This panel closes the back of an autoclave's cabinet and gives access to its breaker, switch and hose tails.

Positions are (x, z): x from the cabinet's middle, to the right as seen from the front; z from the ground.

- Opening: 504 mm between posts, z = 100 to 884.
- It lies on the posts' fins, 4 mm inside their outer faces, and nothing it forms may pass those faces. The fins reach in to x = ±230, with M4 threads at x = ±241, z = 115, 505 and 868.
- Hose fittings M12: x = -190, z = 147, 230 and 310.
- Breaker and fuse, 54 x 45 mm: (152, 322).
- Snap-in switch, hole 28.5 x 22 mm: (20, 190), pressed with 6 N.
- Reset button, 8 mm: (106, 192).
- M4 spacers from the switchgear: (-80, 432) and (190, 432).
- Earth stud M5 with a 14 mm head, for the panel's earth wire: on the inside at (20, 135).
- Warm air leaves near the top; splashes stay out.
- Indoors, wiped; 2,000 a year.

Forces here are small, so 0.8 mm DC01 sheet is enough. It is cut, bent and powder coated, which costs less than stainless and stands wiping.

The sheet measures 502 x 782 mm and leaves 1 mm all round in its opening. Flanges 12 mm deep stiffen the top and bottom edges. They are 456 mm long, so they pass between the fins with 2 mm at each end, and relief slots free the ends of the bends. Six 4.5 mm holes meet the fins' threads.

Twelve louvres at z = 780 to 820 let warm air out. Their hoods open downward, so water running down the panel passes over them. They stand out 3 mm from a face that lies 3.2 mm inside the posts' faces, and so stay within the limit. The slits are 2.2 mm high and give about 1,480 mm² in all.

The breaker's window is 58 x 49 mm, 2 mm clear all round. The fittings and the reset button have 12.5 mm holes, and the spacers 4.5 mm.

The earth stud, which isn't drawn here, is projection welded to the inside before coating. Its thread and the top of its head are masked, because paint under the panel's screws would leave them a doubtful earth.

Left open, the 2 mm gap round the breaker and fuse and the 2.25 mm gap round the reset button would let water running down the panel reach mains parts. It would also enter the devices themselves, round the breaker's lever, the fuse's carrier and the switch's rocker, which aren't sealed. So three parts, which aren't drawn here, are glued on with neutral silicone after coating:

- A hinged splash cover, which snaps shut on a gasket. Its frame, 10 mm wide, lies on the outside round the breaker's window. It is 15 mm deep inside, because the breaker's lever stands 9 mm out of the panel.
- A soft, clear silicone cap over the switch, put on once the switch is snapped in. Its rim is glued to the panel all round the switch, and the rocker is pressed through it.
- A washer of 3 mm closed-cell silicone foam, 25 mm across, on the inside round the reset button. Its 7 mm hole grips the 8 mm button lightly.

The cover stands out past the posts' faces, as the hose tails do, but isn't formed in the sheet.

The model, in build123d:

```python
"""Rear panel."""

from build123d import *

CUT = Mode.SUBTRACT
SIDES = (-1, 1)
WIDTH = 570
BASE_Z = 70
BASE_T = 2
PANEL_T = 0.8
EDGE_BREAK = 0.2  # on the sheet's cut edges
FLOOR_Z = BASE_Z + BASE_T
UPRIGHT_FACE = 33
FIN_END = 55
FIN_SCREW = 44
RELIEF = 2
PANEL_Z0 = 101
PANEL_Z1 = 883
PANEL_H, PANEL_MID = PANEL_Z1 - PANEL_Z0, (PANEL_Z0 + PANEL_Z1) / 2
PANEL_INSET, FLANGE_INSET, PANEL_FLANGE = UPRIGHT_FACE + 1, FIN_END + 2, 12
PANEL_SCREW_Z = (115, 505, 868)
LOUVRE_L, LOUVRE_W, LOUVRE_H, LOUVRE_Z, LOUVRE_PITCH, LOUVRE_COUNT = 60, 10, 3, 800, (100, 20), (4, 3)
DRAIN_AT = (160, 147)
OUTLET_X = -190
OUTLET_Z = {"drain": DRAIN_AT[1], "exhaust": 230, "trap": 310}
GEAR_X = 55
POLE = 18
BREAKER_AT = (106, 250)
CUT_OUT_AT = (51, 120)
STANDOFFS_AT = [(s * 135, 360) for s in SIDES]
ROCKER_AT, ROCKER_HOLE = (20, 190), (28.5, 22)
REAR_HOLES = [*((OUTLET_X, z, 12.5) for z in OUTLET_Z.values()), *((GEAR_X + x, FLOOR_Z + y, d) for (x, y), d in ((CUT_OUT_AT, 12.5), *((p, 4.5) for p in STANDOFFS_AT)))]
REAR_WINDOWS = [(*ROCKER_AT, *ROCKER_HOLE), (GEAR_X + BREAKER_AT[0] - POLE / 2, FLOOR_Z + BREAKER_AT[1], 3 * POLE + 4, 49)]  # breaker and fuse are reached from outside, under a splash cover that is glued on


def strip(length, t, *points):
    """Sheet bent at an inner radius t, along x; the (y, z) corners are those of its face on the outside of the first bend, which turns left."""
    with BuildPart() as part:
        with BuildSketch(Plane.YZ):
            with BuildLine():
                corners = [Vector(p) for p in points]
                lefts = [(b - a).cross(c - b).Z > 0 for a, b, c in zip(corners, corners[1:], corners[2:])]
                FilletPolyline(*points, radius=[2 * t if left else t for left in lefts])
                offset(amount=t, side=Side.LEFT)
            make_face()
        extrude(amount=length / 2, both=True)
    return part.part


def flange(length, height, t):
    """A square flange whose outer face is y = 0, with 3 t of the sheet that it rises from."""
    return strip(length, t, (-3 * t, 0), (0, 0), (0, height))


def deburred(sheet, t, size):
    """The sheet's cut edges are brushed to a break of that size on both sides; at 0 it is as cut."""
    if not size:
        return sheet
    cut = sheet.faces().filter_by(lambda face: 2 * face.area < 1.2 * t * sum(edge.length for edge in face.edges()))  # the faces that are t wide
    skins = set((sheet.faces() - cut).edges())
    return chamfer([edge for edge in cut.edges() if edge in skins and edge.length > 4 * t], size)  # the brush misses the narrow ends of a louvre


def louvre():
    with BuildPart() as hood:
        with BuildSketch(Plane.YZ):
            Polygon((-LOUVRE_W / 2, 0), (-LOUVRE_W / 2, -LOUVRE_H), (LOUVRE_W / 2, 0), align=None)
        extrude(amount=LOUVRE_L / 2, both=True)
        with BuildSketch(Plane.XZ):
            Polygon((-LOUVRE_L / 2, 0), (0, -LOUVRE_L / 2), (LOUVRE_L / 2, 0), align=None)
        extrude(amount=LOUVRE_W, both=True, mode=Mode.INTERSECT)
    return hood.part


def panel(side, holes=(), windows=()):
    """The origin is the panel's middle, 492 above the ground; y points up and z into the cabinet. z = 0 is the outside; flanges at top and bottom lie between the fins of the uprights."""
    span = side - 2 * FLANGE_INSET
    with BuildPart() as sheet:
        with BuildSketch():
            Rectangle(side - 2 * PANEL_INSET, PANEL_H)
            with GridLocations(0, PANEL_H, 1, 2):
                Rectangle(span, 4 * PANEL_T, mode=CUT)
                with GridLocations(span + RELIEF, 0, 2, 1):
                    SlotOverall(6 * PANEL_T + RELIEF, RELIEF, rotation=90, mode=CUT)
            for x, z, d in [(s * (side / 2 - FIN_SCREW), z, 4.5) for s in SIDES for z in PANEL_SCREW_Z] + list(holes):
                with Locations((x, z - PANEL_MID)):
                    Circle(d / 2, mode=CUT)
            for x, z, w, h in windows:
                with Locations((x, z - PANEL_MID)):
                    Rectangle(w, h, mode=CUT)
        extrude(amount=PANEL_T)
        add([Rot(0, 0, a) * Pos(0, PANEL_H / 2) * flange(span, PANEL_FLANGE, PANEL_T) for a in (0, 180)])
        for z, mode in ((0, Mode.ADD), (PANEL_T, CUT)):
            with Locations((0, LOUVRE_Z - PANEL_MID, z)), GridLocations(*LOUVRE_PITCH, *LOUVRE_COUNT):
                add(louvre(), mode=mode)
    return sheet.part


edge_break = EDGE_BREAK

result = deburred(panel(WIDTH, REAR_HOLES, REAR_WINDOWS), PANEL_T, edge_break)
```
